Where a robot's wrist turns, two aluminium ends face each other across 1.0 mm. If grit or a knock brings them together they must not scrape. Fill most of that gap with something that can take the rub.

Let z = 0 be the end of the barrel, with +z into it. The barrel is 90 mm across outside, with an 84 mm bore and a 0.5 mm chamfer at its mouth. Inside, a bearing body of 70 mm diameter stands clear. The facing sleeve ends at z = -1.0, with a flat from 79 to 86.4 mm diameter. A rubber band's lip reaches across the gap and presses on the barrel; its inside widens from 87 mm diameter at the sleeve to 87.4 mm at the barrel. Leave it free.

The joint runs at 180°/s, back and forth. The piece carries no steady load, and it has to go in and out without glue or tools when the wrist is opened. Leave about 0.3 mm of play. 15,000 a year, three per robot.

PTFE slides dry on aluminium. The ring is thin and round, so it's turned from tube.

Its section is an L. The flange is 0.7 mm thick and lies in the 1.0 mm gap, which leaves 0.3 mm of play, so it rubs only when something pushes the ends together. It reaches 86.4 mm diameter, as far as the sleeve's flat. Centred, it clears the rubber lip by 0.3 mm at the sleeve and 0.5 mm at the barrel; with the collar's 0.2 mm of play all to one side, 0.1 mm is left at the sleeve.

A collar 2 mm long and 1.5 mm thick reaches into the barrel's mouth and keeps the ring centred. At 83.6 mm diameter it has 0.2 mm of play a side, so it drops in by hand and the facing sleeve then holds it captive. The inner diameter of 80.6 mm is well clear of the bearing body. A small chamfer on the collar's end eases it in.

The part in build123d (millimetres):

```python
"""Slide ring."""

from dataclasses import dataclass
from build123d import *

WRIST_2_OFFSET = 119.85
EDGE = ("c", 0.3)


@dataclass(frozen=True)
class Module:
    """One size of joint."""

    name: str
    r: float  # barrel
    end: float  # crossing to the barrel's output end
    mate: float  # crossing to the plane where the next link begins
    port: float  # crossing to the side port's end
    band: float  # width of the seam band
    top: float  # crossing to the top of the lid
    rim: float  # crossing to the middle of the slanted rim
    slant: float
    crown: float  # radius of the lid's edge
    clamped: bool
    gear: int  # strain wave size
    gear_r: float  # flanges of circular spline and output bearing
    gear_circle: float
    gear_screw: tuple
    gear_flange: float  # thickness of each of the two
    teeth: float  # width of the teeth, as in the catalogue set of that size
    cup: float  # from the flexspline's boss to the circular spline's face, likewise
    sunk: float  # how deep the cup stands in the output bearing
    face: float  # z of the output bearing's face
    race_r: float
    race: float  # width of the inner ring
    outer_r: float  # body of the outer ring
    hub_screw: tuple  # flexspline and output flange to the inner ring
    hub: float  # what that screw clamps
    cup_screws: tuple  # circle radius, count
    flange_screws: tuple
    front: tuple  # front motor bearing: bore, outside
    stator: tuple  # outside, bore, stack, end winding, slots
    rotor: tuple  # bore, poles
    preload: tuple  # the motor bearings' wave washer: turns, free height, newtons as fitted
    star_r: float
    spokes: int
    brake_spring: tuple  # thickness, free height, newtons as fitted
    post: float  # standoff from board to lid
    lid_angles: tuple
    shield_angles: tuple
    brake_angle: float
    lead_r: float  # where the leads leave the winding
    lead_angle: float
    motor_socket: tuple  # radius and angle on the board
    guide_angle: float  # of the wire guide's two screws, each side of the wire way

    neck = property(lambda j: j.port - (j.band / 2 if j.clamped else j.band))  # where the neck's skin ends
    seat = property(lambda j: j.cup_z + j.cup)  # the gear's seat on the web
    cup_z = property(lambda j: j.face + j.race - j.sunk)
    pitch_r = property(lambda j: 1.27 * j.gear)
    front_z = property(lambda j: j.seat + WEB_LIP + WAVE_WASHER)
    stack_z = property(lambda j: j.seat + WEB + 1.5 + j.stator[3])
    winding_z = property(lambda j: j.stack_z + j.stator[2] + j.stator[3])
    winding_r = property(lambda j: (j.stator[0] + j.stator[1]) / 4)
    deck = property(lambda j: j.winding_z + 1.5)  # the end shield's seat
    shield_z = property(lambda j: j.deck + SHIELD)
    board_z = property(lambda j: j.shield_z + BOARD_POST)
    post_z = property(lambda j: j.board_z + BOARD + j.post)
    shaft_top = property(lambda j: j.shield_z + CLIP_Z + CLIP + CLIP_EDGE)
    encoder_z = property(lambda j: j.board_z + BOARD + READER + READER_GAP)
    guide_z = property(lambda j: j.board_z + BOARD + GUIDE_POST)
    guide_angles = property(lambda j: (-j.guide_angle, j.guide_angle))
    board_angles = property(lambda j: j.lid_angles + j.guide_angles)
    room_r = property(lambda j: j.r - 4.6)
    board_r = property(lambda j: j.r - 5)
    post_r = property(lambda j: j.r - 9)
    pot_r = property(lambda j: j.stator[0] / 2 + 4)
    wire_r = property(lambda j: j.pot_r + 3)
    pin_r = property(lambda j: j.star_r - 2.5)
    cam_circle = property(lambda j: (SHAFT_BORE + j.front[0]) / 4)
    clamp_r = property(lambda j: j.r - BAND_SEAT)
    clamp_screw_r = property(lambda j: j.lip_r + 4.4)
    lip_r = property(lambda j: j.clamp_r - 11)
    throat_r = property(lambda j: j.lip_r - LIP)
    bore_r = property(lambda j: j.lip_r - 9 if j.clamped else SPIGOT_R - 2)


SMALL = Module("Small", r=45, end=53.5, mate=54.5, port=WRIST_2_OFFSET - 54.5, band=10, top=58, rim=34, slant=20, crown=10, clamped=False,
               gear=20, gear_r=42, gear_circle=38.5, gear_screw=(3, 16), gear_flange=5, teeth=7.5, cup=28.8, sunk=4.8,
               face=-56, race_r=30, race=10, outer_r=35, hub_screw=(4, 10), hub=5.3, cup_screws=(16, 8), flange_screws=(23, 8),
               front=(30, 42), stator=(60, 43, 10, 4.5, 18), rotor=(33, 20), preload=(1, 3.5, 80), star_r=29, spokes=2, brake_spring=(0.4, 1.3, 185), post=22,
               lid_angles=(60, 180, 300), shield_angles=(45, 135, 225, 315), brake_angle=97, lead_r=28, lead_angle=265, motor_socket=(33.6, 215), guide_angle=20)
WEB, WEB_LIP = 8.5, 1.5
SHAFT_BORE = 17.5
SHIELD = 5
WAVE_WASHER = 1.5
STAR_Z = 2
STAR = 1.5
FRICTION_WASHER = 1
BRAKE_SPRING = 1
CLIP_Z = STAR_Z + STAR + FRICTION_WASHER + BRAKE_SPRING
CLIP = 1.2
CLIP_EDGE = 1.7
READER = 0.9
READER_GAP = 0.4
BOARD = 1.6
BOARD_POST = 12
GUIDE_POST = 15
LIP = 2.6
BAND_SEAT = 1.5
SPIGOT_R = 39
SLIDE_RING, SLIDE_RING_PILOT = 0.7, 2


def section(profile):
    """The half section of a round piece, in the XZ plane."""
    with BuildSketch() as half:
        with BuildLine():
            Polyline([corner[:2] for corner in profile], close=True)
        make_face()
        for r, z, kind, size in (corner for corner in profile if len(corner) > 2):
            (chamfer if kind == "c" else fillet)(half.vertices().sort_by_distance((r, z, 0))[0], size)
    return Plane.XZ * half.sketch.face()


def slide_ring_profile():
    """Sits in the barrel's mouth, under the band's lip; z = 0 is the barrel's end."""
    pilot_r, outer = SMALL.gear_r - 0.2, SMALL.clamp_r - 0.3
    return [(pilot_r - 1.5, -SLIDE_RING), (outer, -SLIDE_RING), (outer, 0), (pilot_r, 0), (pilot_r, SLIDE_RING_PILOT, *EDGE), (pilot_r - 1.5, SLIDE_RING_PILOT)]


with BuildPart() as ring:
    revolve(section(slide_ring_profile()), Axis.Z)

result = ring.part
```
